Four plain pivots in each gripper, 4,000 a year, are to be one and the same part. Two join the drive arms to a sliding crosshead. Its fork is 11.2 mm wide inside and 20 mm outside, with 4.97 mm bores. The other two carry struts in a split housing, across a slot 10.4 mm wide. One half has a blind 4.97 mm seat, 4.8 deep, and the other a 5.02 mm seat, 4.9 deep.

The arm or strut swings on two dry plastic bushes, each 4 mm long, whose bores are at least 5.01 mm when fitted. The inner ends of the arm's bushes are 3 mm apart. An arm loads its pivot with up to 1,000 N. The pivots are exposed to dust and some coolant, and are never greased.

The fit decides this part. A standard 5 mm m6 dowel measures up to 5.012 mm and could bind in a 5.01 mm bush. I grind the whole length to 4.99 mm, within g6: 4.988 to 4.996 mm. It then runs with at least 0.014 mm of play in the bushes, still presses by about 0.02 mm into the 4.97 mm seats, and slips into the 5.02 mm one. One diameter from end to end needs no steps.

A length of 20 mm is flush with the crosshead and leaves 0.1 mm in the housing, so the two halves can close.

Strength is no worry. With 500 N at each bush and 4.3 mm from there to the middle of the fork's cheek, bending gives 2,150 / 12.2 = 176 MPa. The surface matters more, because dust beds into plastic and scratches a soft pin. So it is 420 stainless, turned from bar, hardened and ground. Chamfers of 0.3 mm start it into the bores.

The part in CadQuery (millimetres):

```python
"""Pivot dowel."""

import cadquery as cq

LEAD_IN = 0.3  # chamfer of bores, pins and handled edges
PIN_PLAY = 0.01  # g6: comes off the pins, dowels and rods that run in plastic bushes
PIN = 5  # nominal bore of the carrier bush
CROSSHEAD_Y = 10
PIVOT_DOWEL_L = 2 * CROSSHEAD_Y
d = PIN - PIN_PLAY
length = PIVOT_DOWEL_L
lead = LEAD_IN

pin = (
    cq.Workplane("XY")
    .circle(d / 2)
    .extrude(length)
    .faces("<Z or >Z")
    .edges()
    .chamfer(lead)
)

result = pin
```
